Needed: the cover for the battery opening in a survey drone's belly, taken off at every battery change.

- Datum: the opening's centre on the belly's outer face; x across, y forward.
- The cover lies flush with the belly, which climbs about 23 mm from one long side to the other.
- It drops into a recess of 200 × 287 mm with an ear 214 × 18 mm across the middle. The opening inside that is 188 × 261 mm.
- The recess's ledge is 4.4 mm below the belly's outer face. Foam tape of 4 × 4 mm, stuck to the cover round the opening, seals on it.
- The tape pushes back with about 0.036 N per mm and must stay evenly squeezed.
- M3 threads: x = -88, 0 and 88 at y = ±139; x = ±102.5 at y = 0. They sit in bosses 8 mm across, whose faces lie 1.65 mm below the belly's outer face and stop the cover.
- Inside the opening, 19 mm of height above the belly's outer face is free along the long sides; a battery socket sets the limit.
- IP54, sun, light weight.
- 200 a year.

What decides this cover is not strength but stiffness: if it bows between screws, the tape leaks. A thick plate would be heavy, so I keep the skin at 1.6 mm and put the material into ribs.

A lip 2 mm wide runs round just inside the opening and reaches 8 mm deep. It also guides the cover into place. The long sides have 139 mm between screws, against 88 mm at the ends, so ribs there go 18 mm deep. With a strip of the skin, one has a second moment of about 1,700 mm⁴. Under 0.036 N/mm it bows some 0.06 mm, little against a tape squeezed by 1.2 mm.

The edge has 0.4 mm of clearance all round, and the screw holes are 3.4 mm. PA12 printing gives the curved face and the ribs in one piece without a mould. The cover is painted like the belly.

The part in CadQuery (millimetres):

```python
"""Right battery hatch.

Its origin is the opening's centre on the belly's outer face. The part is laid flat on the plane that touches the belly there:
x runs toward the right wing tip, y aft (the brief's y runs forward) and z out of the belly.
"""

import math
import cadquery as cq

ROOT = 550
BODY = [(0, 226, -345, 48, 72), (100, 220, -341, 46, 69), (200, 207, -328, 42, 61), (300, 186, -305, 36, 48),
        (400, 158, -271, 29, 33), (470, 139, -239, 26, 24), (520, 125, -213, 24, 20.5), (ROOT, 116, -206, 23, 19.5)]
FOIL = (0.5, 0.455)  # fullness aft and peak of the lower curve, which give the reflex
EDGE = 0.6
GLUE = 0.15
RIM = GLUE / 2  # half the bond line between two skins
PACK_X = 218
HATCH_T, HATCH_GAP, HATCH_CORNER, RIB_T = 1.6, 0.4, 4, 2
EARS, EAR_SCREW_X, EAR_RIM = (214, 18), 102.5, 3.5  # an ear takes a screw in the middle of each long side of the battery hatch; the frame's rim round it clears the walls
HATCH_AT, HATCH_SIZE, HATCH_LEDGE, HATCH_RIM, HATCH_LIP = (PACK_X, 0.5), (188, 261), (6, 13), 7, 8
HATCH_SCREWS = [(x, y) for x in (-88, 0, 88) for y in (-139, 139)] + [(x, 0) for x in (-EAR_SCREW_X, EAR_SCREW_X)]
SIDE_LIP = 18  # along the battery hatch's long sides


def faired(rows, column, x, ends=(None, None)):
    """A smooth curve through one column of a table; ends gives its slope at the first and last row."""
    xs, vs = [r[0] for r in rows], [r[column] for r in rows]

    def slope(i):
        if i in (0, len(xs) - 1):
            j, given = (1, ends[0]) if i == 0 else (i - 1, ends[1])
            return (vs[j] - vs[i]) / (xs[j] - xs[i]) if given is None else given
        p, q = xs[i] - xs[i - 1], xs[i + 1] - xs[i]
        return ((vs[i] - vs[i - 1]) / p * q + (vs[i + 1] - vs[i]) / q * p) / (p + q)

    k = max(i for i in range(len(xs) - 1) if xs[i] <= x)
    h = xs[k + 1] - xs[k]
    t = (x - xs[k]) / h
    return (1 - t) ** 2 * ((1 + 2 * t) * vs[k] + t * h * slope(k)) + t * t * ((3 - 2 * t) * vs[k + 1] + (t - 1) * h * slope(k + 1))


def steps(a, b, n):
    return [a + (b - a) * k / n for k in range(n + 1)]


def station(x):
    """Leading edge, trailing edge and depth of the section at x."""
    return [faired(BODY, column, x, (0, 0.1 if column == 2 else None)) for column in (1, 2, 4)]


def foil(x, w):
    """y and z of the lower outer face; w squared is the share of the chord."""
    nose, tail, belly = station(x)
    u, (fullness, peak) = w * w, FOIL
    crest = belly - RIM - EDGE * peak
    return nose + (tail - nose) * u, -(RIM + crest * w * (1 - u) * (1 + fullness * u) / peak + EDGE * u)


def skin_point(x, w, depth=0):
    """y and z at a depth under the outer face."""
    y, z = foil(x, w)
    if not depth:
        return y, z
    span = cq.Vector(0.2, *(b - a for a, b in zip(foil(x - 0.1, w), foil(x + 0.1, w))))
    chord = cq.Vector(0, *(b - a for a, b in zip(foil(x, w - 1e-4), foil(x, w + 1e-4))))
    _, ny, nz = chord.cross(span).normalized().toTuple()
    inward = depth / (ny * ny + nz * nz)
    return y + ny * inward, z + nz * inward


def share(x, y):
    nose, tail = station(x)[:2]
    return math.sqrt(max(nose - y, 0) / (nose - tail))


def skin_z(x, y, depth=0):
    """Height of the face that lies at a depth under the skin."""
    aim = y
    for _ in range(8 if depth else 1):
        at, z = skin_point(x, share(x, aim), depth)
        aim += y - at
    return z


def on_skin(x, y):
    """The plane that touches the skin there; its z points out."""
    dx, dy = skin_z(x + 1, y) - skin_z(x - 1, y), skin_z(x, y + 1) - skin_z(x, y - 1)
    return cq.Plane((x, y, skin_z(x, y)), (2, 0, dx), (dx, dy, -2))


def spline(points):
    return cq.Edge.makeSpline([cq.Vector(*p) for p in points], parameters=list(range(len(points))))


def hatch_layer(outer, inner, count=10, points=12):
    """The belly round the hatch, between two depths."""
    x0, y0 = HATCH_AT
    long, wide = (size / 2 + ledge + HATCH_RIM + 1 for size, ledge in zip(HATCH_SIZE, HATCH_LEDGE))
    long += EAR_RIM

    def section(x):
        ys = steps(y0 - wide, y0 + wide, points)
        low = [(x, y, skin_z(x, y, inner)) for y in ys]
        high = [(x, y, skin_z(x, y, outer)) for y in ys[::-1]]
        return cq.Wire.assembleEdges([
            spline(low),
            cq.Edge.makeLine(cq.Vector(*low[-1]), cq.Vector(*high[0])),
            spline(high),
            cq.Edge.makeLine(cq.Vector(*high[-1]), cq.Vector(*low[0])),
        ])

    return cq.Solid.makeLoft([section(x) for x in steps(x0 - long, x0 + long, count)])


def hatch_block(size, more, corner):
    """A tall block with rounded corners at the hatch, so much larger all round."""
    return (
        cq.Workplane(origin=(*HATCH_AT, 0))
        .box(size[0] + 2 * more, size[1] + 2 * more, 200)
        .edges("|Z")
        .fillet(corner + more)
    )


def hatch_ribs(plan, depth):
    """Stands on the inside of a hatch."""
    return plan.intersect(cq.Workplane(obj=hatch_layer(HATCH_T / 2, depth)))


def hatch_lip():
    return hatch_block(HATCH_SIZE, -0.5, HATCH_CORNER).cut(hatch_block(HATCH_SIZE, -0.5 - RIB_T, HATCH_CORNER))


def hatch_cover():
    outline = [size + 2 * ledge for size, ledge in zip(HATCH_SIZE, HATCH_LEDGE)]
    cover = (
        hatch_block(outline, -HATCH_GAP, HATCH_CORNER + min(HATCH_LEDGE))
        .union(hatch_block(EARS, -HATCH_GAP, HATCH_CORNER))
        .intersect(cq.Workplane(obj=hatch_layer(0, HATCH_T)))
        .union(hatch_ribs(hatch_lip(), HATCH_LIP))
    )
    for x, y in HATCH_SCREWS:
        place = on_skin(HATCH_AT[0] + x, HATCH_AT[1] + y)
        cover = cover.cut(cq.Workplane(place).circle(1.7).extrude(4, both=True))
    return cover


def laid_flat(part, plane):
    """A piece of the belly with its own origin on that plane."""
    return cq.Workplane(obj=part.val().moved(cq.Location(plane).inverse))


def make_right_battery_hatch():
    wide, long = HATCH_SIZE
    sides = (
        cq.Workplane(origin=(*HATCH_AT, 0))
        .rarray(wide - 1.4 - RIB_T, 1, 2, 1)
        .rect(RIB_T - 0.2, long - 12)
        .extrude(100, both=True)
    )
    hatch = hatch_cover().union(hatch_ribs(sides, SIDE_LIP))
    return laid_flat(hatch, on_skin(*HATCH_AT))


result = make_right_battery_hatch()
```
